- Keeps an infrared emitter's light from leaking sideways to nearby receivers, and holds the emitter in place.
- Emitter: round, 3.0 mm across, domed front. Four have a 3.8 mm flange with 4.2 mm of body ahead of it; the fifth has no flange, is 5.2 mm long and hangs from a board.
- Datum: the emitter's flange, or the board. In both places a wall with a light hole, 3.8 or 3.6 mm across, stands 5.3 mm ahead.
- Beds: four are open troughs 4.4 mm wide, closed by a finger from above; the fifth is a shallow round recess, 4.8 mm across at its mouth.
- Must not shake loose in flight or in an 850 mm drop.
- One million a year.

Five emitters sit in two kinds of bed, and one soft part can serve both if it takes up the differences. Black silicone tube blocks the light, squeezes easily and needs no mould: it is bought by length and cut.

The 2.8 mm bore is 0.2 mm under the emitter, so it grips without glue. The outside is 4.6 mm, and about 4.7 mm where the emitter stretches it: 0.2 to 0.3 mm of squeeze in the troughs, and an easy start into the 4.8 mm mouth of the recess. That leaves a 0.9 mm wall.

At 5.5 mm long it is pressed 0.2 mm between the flange or board and the wall ahead. This closes both ends to stray light and stops rattling. It also reaches past the emitter's domed front, by about 1.1 mm on the flanged ones, so light leaves only through the hole.

The model, in CadQuery:

```python
"""Sleeve."""

import cadquery as cq

SLEEVE_DIAMETER, SLEEVE_BORE, SLEEVE_LENGTH = 4.6, 2.8, 5.5

sleeve = (
    cq.Workplane("XY")
    .circle(SLEEVE_DIAMETER / 2)
    .circle(SLEEVE_BORE / 2)
    .extrude(SLEEVE_LENGTH)
)

result = sleeve
```
